Under the 3 mm steel deck of a welding cabinet, two supports 90 mm apart must take the screws of a wire feeder's stand and spread its load to the deck's folded sides, which are 394 mm apart inside. Each support receives two M8 × 25 screws, 220 mm apart about the middle, which first pass through a 10 mm foot and the deck. The stand carries about 18 kg, and someone pulling at the feeder can load each support with 2 kN; the stand must come off from above, with nobody holding a nut below. That makes 1,600 supports a year, in a dry but dusty place.

With no hand underneath, the threads must be in the support itself. A flat bar of S235, 30 × 15 mm, is sawn to 388 mm, drilled and tapped M8 in a jig, and welded under the deck. The length leaves 3 mm at each end, clear of the deck's bends.

Of each screw's 25 mm, 13 go through foot and deck, so 12 mm engage in the 15 mm bar, one and a half diameters.

Taken as a beam over 394 mm, the bar carries 1 kN at each screw, 87 mm from the nearer side. That is 87 N m on a section of (30 − 8) × 15² / 6 = 825 mm³ at the threads, or 105 MPa, under half of the steel's yield. A folded channel would be lighter, but would need weld nuts. The bar is painted with the deck.

The part in FreeCAD (millimetres):

```python
"""Deck bearer."""

import FreeCAD as App
import Part
from FreeCAD import Vector


def corners(x, y, x0=0, y0=0):
    return [(x0 + i * x / 2, y0 + j * y / 2) for i, j in ((1, 1), (-1, 1), (-1, -1), (1, -1))]


DECK_W = 400
DECK_T = 3
SOLE_SPOTS = corners(90, 220)
BEARER = (30, DECK_W - 4 * DECK_T, 15)  # two bars of the cabinet's frame, under the stand's screws

BEARER_TAPS = [
    Part.makeCylinder(8 / 2, BEARER[2], Vector(0, y, -BEARER[2]))
    for _, y in SOLE_SPOTS[1:3]
]

part = Part.makeBox(*BEARER, Vector(-BEARER[0] / 2, -BEARER[1] / 2, -BEARER[2]))
part = part.cut(BEARER_TAPS)

result = part
Part.show(result)
```
